Design the stand for a folding leg that catches a robot when someone leans on it. Datum: the leg's pivot; x forward, z up.

The leg is 20.4 mm wide, with a hub of 9 mm radius, and turns on a 6 mm shoulder screw with a 30 mm shoulder. Standing, its front stop face points 35 degrees above forward and reaches 21 mm. Its rear stop face points to 135 degrees and reaches 16 mm. It must stop when standing and after folding back 65 degrees. A 6 mm wide return spring hooks on the leg at x 15.5, z 5.5 and needs its other hook 33 mm higher; it lies in an 8 mm slot in the leg.

The base plate is 37.1 mm below the pivot, with M4 threads at x -12 and 16, y +/-24, and is slotted for the leg. The front skirt is 28 mm ahead at that level. One leg may take 215 N upward at its roller, 10.4 mm ahead of the pivot. Ten a year.

Two stops, a pivot and a spring hook in so small a space would take several metal pieces. Sintered in PA12 they are one, and ten a year need no tool.

Two walls stand 21 mm apart around the leg. They are 4.5 mm thick, so they fill the 30 mm shoulder. From each wall a lug reaches inward between 35 and 70 degrees. The standing leg meets its lower face, and after 65 degrees of folding the heel, then at 70 degrees, meets the upper one. An 8 mm gap between the lugs lets the spring through to a 3 mm cross pin.

The load turns the leg with 215 x 10.4 = 2,230 N mm, so the lugs take about 144 N at 15.5 mm radius, roughly 1 MPa. The pivot presses on its two holes with less than 7 MPa. A thin web across the front ties the walls together, and a foot 44 x 60 mm overall, split for the leg and 6 mm thick, takes the four screws.

CAD program (CadQuery, mm):

```python
"""Anti-tip bracket. Drawn about the leg's pivot."""

import math
import cadquery as cq


def sin(angle):
    return math.sin(math.radians(angle))


def cos(angle):
    return math.cos(math.radians(angle))


SIDES = (-1, 1)  # right, left
FAR = 900  # longer than any piece
CLEAR = {2: 2.4, 3: 3.4, 4: 4.5, 5: 5.5, 8: 9}  # clearance holes; a tapped hole is drawn at its major diameter
BASE_Z, BASE_T = 20, 4
BASE_TOP = BASE_Z + BASE_T
BRACKET_FOOT = 6
ROLLER_X = 92
ROLLER_CLEAR = 7.5
ROLLER_D = 30
TIP_L = 40
TIP_LEAN = 15
TIP_HUB_R = 9
TIP_NOSE = (35, 21)
TIP_LUG = (35, 22)
TIP_SLOT = 8
TIP_PIVOT = cq.Vector(ROLLER_X - TIP_L * sin(TIP_LEAN), 0, ROLLER_CLEAR + ROLLER_D / 2 + TIP_L * cos(TIP_LEAN))
TIP_PIN = (6, 30, 5, 9.5, 10, 4.5)  # shoulder screw: diameter, length, thread and its length, head's diameter and height
TIP_SPAN = 21
TIP_BRACKET_X = (-20, 24)
TIP_FOOT_W = 60
TIP_SCREWS = [(x, s * 24) for x in (-12, 16) for s in SIDES]
TIP_HOOK, TIP_HOOK_D = (15.5, 5.5), 3
TIP_SPRING = (0.6, 6, 28, 27, 33)  # wire, outside, coils, free and fitted length


def sector(start, end, inner, outer):
    """A piece of a ring with straight sides, between two angles."""
    return [(r * cos(a), r * sin(a)) for r, a in ((inner, start), (outer, start), (outer, (start + end) / 2), (outer, end), (inner, end))]


TIP_ANCHOR = (TIP_HOOK[0], TIP_HOOK[1] + TIP_SPRING[4])

(back, front), low, top = TIP_BRACKET_X, BASE_TOP - TIP_PIVOT.z, TIP_ANCHOR[1] + 8

stand = (
    cq.Workplane("XZ")
    .polyline([(back, low), (front, low), (front, top), (TIP_ANCHOR[0] - 8, top), (back, 6)])
    .close()
    .extrude(TIP_PIN[1] / 2, both=True)
)
for x, z, radius in ((front, top, 4), (TIP_ANCHOR[0] - 8, top, 6), (back, 6, 12)):
    stand = stand.edges(cq.selectors.NearestToPointSelector((x, 0, z))).fillet(radius)

foot = (
    cq.Workplane("XY", origin=((back + front) / 2, 0, low))
    .rect(front - back, TIP_FOOT_W)
    .extrude(BRACKET_FOOT)
    .edges("|Z")
    .fillet(5)
)
lug = (
    cq.Workplane("XZ")
    .polyline(sector(TIP_NOSE[0], TIP_NOSE[0] + TIP_LUG[0], TIP_HUB_R + 1, TIP_LUG[1]))
    .close()
    .extrude(TIP_SPAN / 2, both=True)
)
# ties the two walls together
tie = cq.Workplane("XY", origin=(front - 2, 0, low + TIP_L)).box(
    2, TIP_SPAN, TIP_ANCHOR[1] - low - TIP_L, centered=(False, True, False)
)
pivot_hole = cq.Workplane("XZ").circle((TIP_PIN[0] + 0.2) / 2).extrude(TIP_PIN[1], both=True)
hook = cq.Workplane("XZ").center(*TIP_ANCHOR).circle(TIP_HOOK_D / 2).extrude(TIP_SPAN / 2, both=True)
screw_holes = (
    cq.Workplane("XY", origin=(0, 0, low))
    .pushPoints(TIP_SCREWS)
    .circle(CLEAR[4] / 2)
    .extrude(BRACKET_FOOT, both=True)
)

result = (
    stand.union(foot)
    .cut(cq.Workplane("XY").box(FAR, TIP_SPAN, FAR))
    .union(lug)
    .cut(cq.Workplane("XY").box(FAR, TIP_SLOT, FAR))
    .union(tie)
    .cut(pivot_hole)
    .union(hook)
    .cut(screw_holes)
)
```
